- 200,000 a year: two identical handles per pair of scissors, the second turned over about the long axis.
- Measure from the pivot: x back along the long axis, y out from it, z from the blade's inner face.
- It must grip a hardened steel blade, z = -0.3 to 2.7, whose shank arrives at x = 39 to 44, y = 1.2 to 8.2. Inside, one steel arm runs to x = 76 at y = 7 to 11.5; a hook rises to about (57.5, 25.5).
- The other handle comes to meet it at y = 0. The two must end the closing stroke ahead of the fingers, yet leave 4 mm between the loops.
- Thumb or three fingers: opening at least 55 mm long, 22 mm at its widest, comfortable for hours.
- A hand squeezes with 147 N toward the axis at x = 90.
- Limits: x = 145, y = 47. Wet hands, sap; easy to see on a bench.

Red ABS, injection moulded round the finished blade, locks on the hook without a fastener. I centre the 9.8 mm thickness on z = 0: turned over, the second handle lies in the same plane, and one mould, parted there, makes both. The rounded sides spread the squeeze and release from the mould.

The neck stands 0.4 mm off the axis and carries a 5 × 4 mm pad that reaches it at x = 48.5. The pad takes 147 × 90 / 48.5 = 273 N, or 14 MPa. Behind it the bars stay 6 to 9 mm apart, but under 4 mm where they begin.

The opening is about 61 × 25 mm. Its inner bar carries the squeeze, so it is about 8.5 mm wide against 4.5 mm for the outer rim. Behind the steel, a 2.4 mm groove from the side facing the other loop lets the bar cool faster and sink less. A round field for a mark, 0.2 mm deep, leaves 2.0 mm of plastic over the steel.

CAD program (CadQuery, mm):

```python
"""Handle."""

from math import radians, sin, tan
import cadquery as cq

STRIP = 3.0
FACE_STOCK = 0.3  # ground off the inner face
# The shank's end and the tang, which sit in the handle
BACK = [(25, 1.6), (43, 1.2, 3)]
TANG = [(47.5, 3.5, 3), (54, 3.5, 10), (62, 7, 15), (76, 7, 2), (76, 11.5, 2),
        (55, 11.5, 4), (56, 20, 8), (58.8, 24.6, 1.5), (56.2, 26.2, 1.5), (46, 10, 4)]
SHANK = [(43, 8.5, 5), (17, 6.5)]
OUTLINE = BACK + TANG + SHANK
BEVELS = [
    (BACK + TANG[:1], 1.6, 45),  # back, and inner side of the shank
    (SHANK, 2.2, 45),  # outer side of the shank
]
HANDLE_T = 9.8
NECK_Y = 0.4  # from the middle line to the neck's inner side
RIM = [(57.5, NECK_Y, 4), (60.5, 2.5, 3.5), (67, 3.5, 3.5), (86, 4.5, 4), (103, 3.5, 4), (112, 3, 4), (119, 4.5, 4),
       (123.5, 10, 3), (125, 19.5, 2), (121.5, 31.5, 2), (109, 39, 2), (88, 42.5, 2), (71, 39.5, 2), (58, 30.5, 1.5),
       (48, 18.5, 1), (37.5, 10, 1), (44.5, NECK_Y, 1)]
LOOP = [(59.5, 19.5, 3.5), (63, 27, 3), (73, 35, 2), (88, 38, 1.5), (107, 35, 1.5), (117.5, 29, 1.5), (120.5, 19.5, 1.5),
        (118, 13, 1.5), (111, 11, 1.5), (102, 11.5, 1.5), (87, 13, 1.5), (68, 14, 1.5), (61.5, 15, 3)]
CROWN = [(0, 0), (0.68, 0.3), (1, 1)]  # rounded, drafted sides: (share of the half thickness, share of the set-back)
CORNER_R = 0.6
PAD_X, PAD_L, PAD_H = 48.5, 5.0, 4.0  # closing stop
FIELD_AT, FIELD_D, FIELD_DEPTH = (49.5, 9), 11.0, 0.2  # round field on the neck's outer face
GROOVE_X, GROOVE_Y, GROOVE_L, GROOVE_W, GROOVE_DRAFT = 77.5, 8.0, 50.0, 2.4, 1


def rounded_line(points, height):
    """Draws a line through (x, y, corner radius) points."""
    line = cq.Workplane("XY", origin=(0, 0, height)).moveTo(*points[0][:2])
    for before, (x, y, radius), after in zip(points, points[1:], points[2:]):
        corner = cq.Vector(x, y)
        back = (cq.Vector(*before[:2]) - corner).normalized()
        ahead = (cq.Vector(*after[:2]) - corner).normalized()
        half = back.getAngle(ahead) / 2
        start = corner + back * (radius / tan(half))
        middle = corner + (back + ahead).normalized() * (radius / sin(half) - radius)
        end = corner + ahead * (radius / tan(half))
        line = line.lineTo(start.x, start.y).threePointArc((middle.x, middle.y), (end.x, end.y))
    return line.lineTo(*points[-1][:2])


def set_back(rows, share):
    """The points of a closed outline, each moved to its left by a share of its set-back."""
    points = [cq.Vector(x, y) for x, y, _ in rows]
    moved = []
    for i, here in enumerate(points):
        way = (here - points[i - 1]).normalized() + (points[(i + 1) % len(points)] - here).normalized()
        moved.append(here + cq.Vector(-way.y, way.x).normalized() * (rows[i][2] * share))
    return moved


def make_blade():
    blade = rounded_line(OUTLINE, -FACE_STOCK).close().extrude(STRIP)
    # Each bevel is a wedge swept along its line
    for line, height, angle in BEVELS:
        way = cq.Vector(*line[1][:2]) - cq.Vector(*line[0][:2])
        slope, rise = tan(radians(angle)), STRIP - height
        wedge = (
            cq.Workplane(cq.Plane((*line[0][:2], height), xDir=(-way.y, way.x, 0), normal=(way.x, way.y, 0)))
            .polyline([(-1, -slope), (rise / slope, rise), (-1, rise)])
            .close()
            .sweep(rounded_line(line, height), transition="transformed")
        )
        blade = blade.cut(wedge)
    return blade


def groove_core(depth):
    return (
        cq.Workplane("XZ", origin=(GROOVE_X + GROOVE_L / 2, GROOVE_Y, 0))
        .slot2D(GROOVE_L, GROOVE_W)
        .extrude(depth, taper=-GROOVE_DRAFT)
    )


def corner_arc(side, at, start, way):
    """The corner arc between an end (0 or 1) of a curve and a straight line.

    Gives the curve's parameter at the arc, the arc's middle and its end on the line.
    """
    inward = cq.Vector(-way.y, way.x).normalized()
    near = side.paramAt(at)
    far = side.paramAt(abs(at - 3 * CORNER_R / side.Length()))
    for _ in range(50):
        touch = (near + far) / 2
        tangent = side.tangentAt(touch, mode="parameter")
        normal = cq.Vector(-tangent.y, tangent.x)
        centre = side.positionAt(touch, mode="parameter") + normal * CORNER_R
        if (centre - start).dot(inward) < CORNER_R:
            near = touch
        else:
            far = touch
    middle = centre - (inward + normal).normalized() * CORNER_R
    return touch, middle, centre - inward * CORNER_R


def rim_outline(height, share):
    """The outline of the neck and loop at a height, with rounded corners."""
    rim = set_back(RIM, share)
    tip, heel = rim[-2:]
    side = cq.Workplane("XY", origin=(0, 0, height)).spline(rim[:-1]).val()
    first, first_middle, first_foot = corner_arc(side, 0, heel, rim[0] - heel)
    last, last_middle, last_foot = corner_arc(side, 1, heel, heel - tip)
    side = side.trim(first, last)
    neck = rounded_line(
        [(last_foot.x, last_foot.y), (heel.x, heel.y, CORNER_R), (first_foot.x, first_foot.y)], height
    ).wire().val()
    return cq.Wire.assembleEdges([
        side,
        cq.Edge.makeThreePointArc(side.endPoint(), last_middle, last_foot),
        *neck.Edges(),
        cq.Edge.makeThreePointArc(first_foot, first_middle, side.startPoint()),
    ])


def handle_body():
    rims, loops = [], []
    for height, share in CROWN:
        level = height * HANDLE_T / 2
        rims.append(rim_outline(level, share))
        loops.append(
            cq.Workplane("XY", origin=(0, 0, level)).spline(set_back(LOOP, share), periodic=True).wire().val()
        )

    return (
        # Neck and loop, from the parting up to the flat face
        cq.Workplane(obj=cq.Solid.makeLoft(rims))
        # Finger opening
        .cut(cq.Workplane(obj=cq.Solid.makeLoft(loops)))
        .mirror("XY", union=True)
        # Stop pad and round field
        .union(
            cq.Workplane("XY", origin=(PAD_X, 0, 0))
            .box(PAD_L, 4 * NECK_Y, PAD_H, centered=(True, False, True))
        )
        .cut(
            cq.Workplane(obj=cq.Solid.makeCone(
                FIELD_D / 2 - FIELD_DEPTH, FIELD_D / 2, FIELD_DEPTH,
                pnt=cq.Vector(*FIELD_AT, HANDLE_T / 2 - FIELD_DEPTH),
            ))
        )
    )


result = handle_body().cut(groove_core(GROOVE_Y)).cut(make_blade())
```
